- First barrier on each side of a sealed ball bearing: it turns with the shaft and throws off water and dust before they reach the rubber seal.
- Datum: the end face of the stationary outer ring, whose bore there is 41.6 mm.
- It grips a ground inner ring of 29.6 mm diameter, by itself, at 1,000 rpm.
- Inward of the datum: the seal's steel rim comes to 0.7 mm, its rubber body to 1.1 mm, and the tip of its lip, which runs on the inner ring, to about 1.9 mm. Touch none of them.
- Outward, the inner ring is free for 3.5 mm.
- Old grease must still get out past it.
- Two per bearing, 200,000 a year, in a cheap product.

Only its own grip loads this part, so 0.4 mm DC01 strip will do, blanked, pressed and zinc plated.

The rim is 41.1 mm in diameter and flush with the outer ring's face. That leaves a 0.25 mm gap all round: narrow for dirt, but open for old grease. Its underside clears the seal's steel rim by 0.3 mm.

A bare 0.4 mm edge would grip the inner ring poorly, so the hole is flanged into a collar with a 29.5 mm bore, a 0.1 mm press fit. With the disc's thickness it is 2 mm long. On a flat disc that collar would reach 2 mm inward and hit the lip. So the middle of the disc steps 0.7 mm outward over a shallow cone between 35 and 37.8 mm. The collar then ends 1.3 mm inward, about 0.6 mm short of the lip. The step is low enough to press without tearing the strip.

The part in build123d (millimetres):

```python
"""Flinger. A stepped disc with a collar that points inward; z = 0 is the outer face of its rim."""

import math
from build123d import *

INNER_D = 29.6  # UC 204
SEAL_SEAT_D = 41.6
SHEET_T, SHEET_BEND = 0.4, 0.4  # the strip's thickness, and the inner radius of its bends
FLINGER_GRIP = 0.1
FLINGER_D = SEAL_SEAT_D - 0.5
FLINGER_LAND_D = 35
FLINGER_CONE_D = 37.8
FLINGER_STEP = 0.7
FLINGER_COLLAR = 2  # ends 0.6 clear of the fitted lip
FLINGER_SHIFT = SHEET_T * math.tan(math.atan2(2 * FLINGER_STEP, FLINGER_CONE_D - FLINGER_LAND_D) / 2)  # of the cone's underside


def corners(sketch, *points):
    """The sketch's vertices nearest to the given points."""
    return [sketch.vertices().sort_by_distance(p)[0] for p in points]


bore, land, cone, rim = (INNER_D - FLINGER_GRIP) / 2, FLINGER_LAND_D / 2, FLINGER_CONE_D / 2, FLINGER_D / 2
top, end, shift = FLINGER_STEP, FLINGER_STEP - FLINGER_COLLAR, FLINGER_SHIFT
with BuildPart() as flinger:
    with BuildSketch(Plane.XZ) as section:
        Polygon((bore, end), (bore + SHEET_T, end), (bore + SHEET_T, top - SHEET_T), (land - shift, top - SHEET_T),
                (cone - shift, -SHEET_T), (rim, -SHEET_T), (rim, 0), (cone, 0), (land, top), (bore, top), align=None)
        fillet(corners(section, (bore + SHEET_T, top - SHEET_T), (land - shift, top - SHEET_T), (cone, 0)), SHEET_BEND)
        fillet(corners(section, (bore, top), (land, top), (cone - shift, -SHEET_T)), SHEET_BEND + SHEET_T)
    revolve(axis=Axis.Z)

result = flinger.part
```
